Both legs of a walking toy rock on one fixed line, about 7° each way, once or so a second. I need the shaft for it.

Take the toy's middle as datum; both sides are alike. The gearbox carries the shaft in 5.1 mm bores that end at 15.85 mm. Each leg's hub, also bored 5.1 mm, sits from 16 to 25.5 mm. Outside each hub goes a DIN 6799 clip of size 4, 0.7 mm thick, for a 4 mm groove. The body shell is about 29 mm from the middle.

The worst load is a child's pull of 25 N sideways on a foot, 111 mm below the shaft. It must not stay bent. The yearly number is 100,000, and the shaft is pushed in from one side at assembly.

The sideways pull puts 25 × 111 = 2,775 N mm into the shaft where it leaves the gearbox. At 5 mm diameter the section modulus is 12.3 mm³ and the stress 226 MPa, which drawn low-carbon wire carries. At 4 mm it would be 442 MPa, about where such wire yields.

So it is a plain 5 mm round of C10C steel, 54.6 mm long, cut and pointed from wire on the heading line and nickel plated. Nothing on it is larger than 5 mm, so it slides through both bearings from either side. The ends have 0.25 mm chamfers to find the bores.

Each clip groove is 4 mm in diameter and 0.74 mm wide, from 25.58 to 26.32 mm. That leaves the hub about 0.25 mm of end play. The grooves are rolled, so no metal is cut. They lie outside the hubs, where the bending has gone, and the smaller section there does no harm.

The model, in OpenSCAD:

```openscad
// Hip shaft.

$fn = 96;

LEVER_X = 16;
LEVER_DEEP = 9.5;
HIP_D = 5;
HIP_END = 27.3;
CLIP_GROOVE = 4;
CLIP_T = 0.7;
CLIP_X = LEVER_X + LEVER_DEEP + 0.1;
HIP_GROOVES = [for (middle = [-CLIP_X - CLIP_T / 2, CLIP_X + CLIP_T / 2])
    [middle - CLIP_T / 2 - 0.02, middle + CLIP_T / 2 + 0.02]];
CHAMFER = 0.25;

module pin(d, length) {
    rotate_extrude()
        polygon([
            [0, -length / 2],
            [d / 2 - CHAMFER, -length / 2],
            [d / 2, -length / 2 + CHAMFER],
            [d / 2, length / 2 - CHAMFER],
            [d / 2 - CHAMFER, length / 2],
            [0, length / 2]
        ]);
}

difference() {
    pin(HIP_D, 2 * HIP_END);
    rotate_extrude()
        for (groove = HIP_GROOVES)
            translate([CLIP_GROOVE / 2, groove[0]])
                square([HIP_D - CLIP_GROOVE / 2, groove[1] - groove[0]]);
}
```
